Oil from a belt skimmer must leave underneath its housing. Design the part that carries the housing over the oil chute.

Datum: X=0 at the belt-side edge, Y=0 midway between the tank bolts, Z=0 on top of the mounting plate.

- Mounting plate below: 108 mm along X, 112 mm along Y. Tank bolts, M6 or 1/4 in, come through its slots of 7.9 x 12.7 mm (long along Y) at X=44.5, Y=±46. Two M6 studs stand at X=87, Y=±46.
- Chute along X: 64 mm wide, from Y=-32.5 to 31.5. Its top is at Z=42.9 at the belt side and falls 5 degrees.
- An M5 screw from the -Y side locks the chute at X=95.6, Z=27.2.
- The housing's flat steel floor rests on top, level, at most 50 mm up.
- The carrying handle may jerk upward with 100 N at Y=29 while the unit is bolted down.
- Wet with coolant and oil.
- 1,500 a year, no press tools.

A hat section does both jobs: its hollow is the chute's tunnel, and its two feet take the bolts outside that tunnel. It is laser cut from 1.5 mm 304 and folded with four bends, which needs no special tools and resists coolant.

The tunnel is 65 mm wide inside, so the 64 mm chute lies against the front wall with 1 mm free behind. At 46 mm overall height there is 44.5 mm inside, 1.6 mm over the chute's highest point. The flat top takes the housing's floor by spot welds.

The feet follow the plate's outline and repeat its slots. Holes of 6.6 mm pass the M6 studs, and a 5.5 mm hole in the front wall passes the lock screw.

The off-centre jerk loads one foot with 100 x 75 / 92 = 82 N. At the wall, 12.8 mm from the bolt, 40 mm of the foot's length alone would bear it at 82 x 12.8 / (40 x 1.5² / 6) = 70 MPa, far below the 230 MPa yield.

CAD program (FreeCAD, mm):

```python
"""Base."""

from math import cos, radians, sin

import FreeCAD as App
import Part
from FreeCAD import Vector

SHEET = 1.5
PLATE = 4
M5_CLEAR = 5.5
M6_CLEAR = 6.6
MOUNT_Z, BASE_H = 286, 46  # the tank's lid lies at MOUNT_Z
BOX_W = 108
TROUGH_Z = 303
FALL = 5
LOCK_X, LOCK_Z = 94, 22.5  # the chute's lock screw, along and square to its sloping underside
BASE_W, FOOT_W, FOOT_R = 68, 112, 5
SLOT_X, SLOT_W, SLOT_L, BOLT_SPAN, STUD_X = 44.5, 7.9, 12.7, 92, 87  # slots for M6 or 1/4 in tank bolts
LOCK_AT = (LOCK_X * cos(radians(FALL)) + LOCK_Z * sin(radians(FALL)), TROUGH_Z - LOCK_X * sin(radians(FALL)) + LOCK_Z * cos(radians(FALL)))


def fold_edges(shape, *corners):
    """Edges along x through the given (y, z) corners, on both sides of the part."""
    return [
        e for e in shape.Edges
        if abs(e.CenterOfMass.x - BOX_W / 2) < 1e-3
        and any(abs(abs(e.CenterOfMass.y) - y) < 1e-3 and abs(e.CenterOfMass.z - z) < 1e-3 for y, z in corners)
    ]


def slot(x, y, height):
    """Slot along y, centred on x, y."""
    r = SLOT_W / 2
    d = SLOT_L / 2 - r
    a, b = Vector(x + r, y - d, 0), Vector(x + r, y + d, 0)
    c, e = Vector(x - r, y + d, 0), Vector(x - r, y - d, 0)
    outline = Part.Wire([
        Part.LineSegment(a, b).toShape(),
        Part.Arc(b, Vector(x, y + d + r, 0), c).toShape(),
        Part.LineSegment(c, e).toShape(),
        Part.Arc(e, Vector(x, y - d - r, 0), a).toShape(),
    ])
    return Part.Face(outline).extrude(Vector(0, 0, height))


def foot(height):
    """Outline and mounting slots that base and mounting plate share."""
    block = Part.makeBox(BOX_W, FOOT_W, height, Vector(0, -FOOT_W / 2, 0))
    upright = [e for e in block.Edges if abs(e.CenterOfMass.z - height / 2) < 1e-3]
    block = block.makeFillet(FOOT_R, upright)
    return block.cut([slot(SLOT_X, y, height) for y in (-BOLT_SPAN / 2, BOLT_SPAN / 2)])


# folded sheet, first with sharp corners
edge, outer, inner = FOOT_W / 2, BASE_W / 2, BASE_W / 2 - SHEET
section = [
    (-edge, 0), (-inner, 0), (-inner, BASE_H - SHEET), (inner, BASE_H - SHEET), (inner, 0), (edge, 0),
    (edge, SHEET), (outer, SHEET), (outer, BASE_H), (-outer, BASE_H), (-outer, SHEET), (-edge, SHEET),
]
points = [Vector(0, y, z) for y, z in section]
base = Part.Face(Part.makePolygon(points + points[:1])).extrude(Vector(BOX_W, 0, 0))
base = base.makeFillet(2 * SHEET, fold_edges(base, (inner, 0), (outer, BASE_H)))
base = base.makeFillet(SHEET, fold_edges(base, (outer, SHEET), (inner, BASE_H - SHEET)))

base = base.common(foot(BASE_H))

holes = [Part.makeCylinder(M6_CLEAR / 2, BASE_H, Vector(STUD_X, y, 0)) for y in (-BOLT_SPAN / 2, BOLT_SPAN / 2)]
holes.append(Part.makeCylinder(M5_CLEAR / 2, BASE_W, Vector(LOCK_AT[0], 0, LOCK_AT[1] - MOUNT_Z - PLATE), Vector(0, -1, 0)))
base = base.cut(holes)

result = base.removeSplitter()
Part.show(result)
```
